A solenoid valve for oxygen needs its moving magnetic part. It hangs on flat springs and must never rub. Heights run from its lower end face, valve shut.

- Below: a shim ring 8 mm across and 0.3 mm thick, on a flat spring whose arms must stay free.
- Poppet: its shank rises through the shim, 3.97 mm in diameter to 1.5 mm, then M3 from 2.9 mm, with its tip at 7 mm.
- Around: a fixed sleeve of 12 mm bore. Magnetic flux enters through it between 2.8 and 10.8 mm.
- Above: a fixed core with an 11.4 mm pole face at 18.35 mm and a 5 mm bore. A non-magnetic shim, 0.45 mm thick with a 3.5 mm hole, lies on this part. Lift is 0.4 mm.
- A return spring of 3.5 mm inside diameter stands on that shim and needs centring.
- No gas may be trapped; 1 MPa, 5 to 50 °C.
- One per valve, 2,000 valves a year.

The part must carry flux and live in oxygen without plating, so it is 430 stainless, turned from annealed bar.

The body is 11.4 mm in diameter, equal to the core's pole, and hangs 0.3 mm clear of the sleeve. Pilot bore, foot and outside are cut in one chucking, since any runout between them would use up that clearance.

The pole face lies at 18.35 - 0.45 - 0.4 = 17.5 mm. The lower 1 mm is a foot of 8 mm diameter, which clamps the shim and the spring's hub. It keeps the wide body 1.3 mm above the spring's arms.

A 4 mm bore, 2.2 mm deep, centres the poppet's shank, and the M3 thread behind it only pulls. On top, a pin of 3.3 mm diameter and 2 mm length passes through the stop shim and centres the return spring.

A 1.5 mm hole runs from the threaded hole out through the pin. Without it, the poppet's thread would close off a pocket of gas.

The part in FreeCAD (millimetres):

```python
"""Armature."""

import math
import FreeCAD as App
import Part
from FreeCAD import Vector

M3 = (3, 0.5, 2.5)
EDGE = 0.3
LEAF_HOLE = 4
HUB_D = 8
ARMATURE_D, ARMATURE_L = 11.4, 17.5  # it hangs on the two flat springs, 0.3 clear of the sleeve
PILOT_DEPTH, ARMATURE_TAP, ARMATURE_DRILL, VENT_D = 2.2, 8, 9.5, 1.5
PIN_D, PIN_L = 3.3, 2
ARMATURE = [(HUB_D, 0), (HUB_D, 1), (ARMATURE_D - 2 * EDGE, 1), (ARMATURE_D, 1 + EDGE)]
ARMATURE_POLE = [(ARMATURE_D, ARMATURE_L - 0.2), (ARMATURE_D - 0.4, ARMATURE_L)]
ARMATURE_PIN = [(PIN_D, ARMATURE_L), (PIN_D, ARMATURE_L + PIN_L - EDGE), (PIN_D - 2 * EDGE, ARMATURE_L + PIN_L)]


def half_section(outline, bore=0):
    """The face between an outline and its bore, to be revolved about z."""
    points = [(bore, outline[0][1]), *outline, (bore, outline[-1][1])]
    points.append(points[0])
    return Part.Face(Part.makePolygon([Vector(d / 2, 0, z) for d, z in points]))


def drilled_hole(part, diameter, depth):
    """Ends in the point of a 140 degree drill."""
    part = part.cut(Part.makeCylinder(diameter / 2, depth))
    point = Part.makeCone(diameter / 2, 0, diameter / 2 * math.tan(math.radians(20)), Vector(0, 0, depth))
    return part.cut(point)


def tapped_hole(part, thread, tap_depth, drill_depth):
    part = part.cut(Part.makeCylinder(thread[0] / 2, tap_depth))
    return drilled_hole(part, thread[2], drill_depth)


armature = half_section(ARMATURE + ARMATURE_POLE + ARMATURE_PIN, VENT_D).revolve(Vector(0, 0, 0), Vector(0, 0, 1), 360)
armature = armature.cut(Part.makeCylinder(LEAF_HOLE / 2, PILOT_DEPTH))
armature = tapped_hole(armature, M3, ARMATURE_TAP, ARMATURE_DRILL)

result = armature
Part.show(result)
```
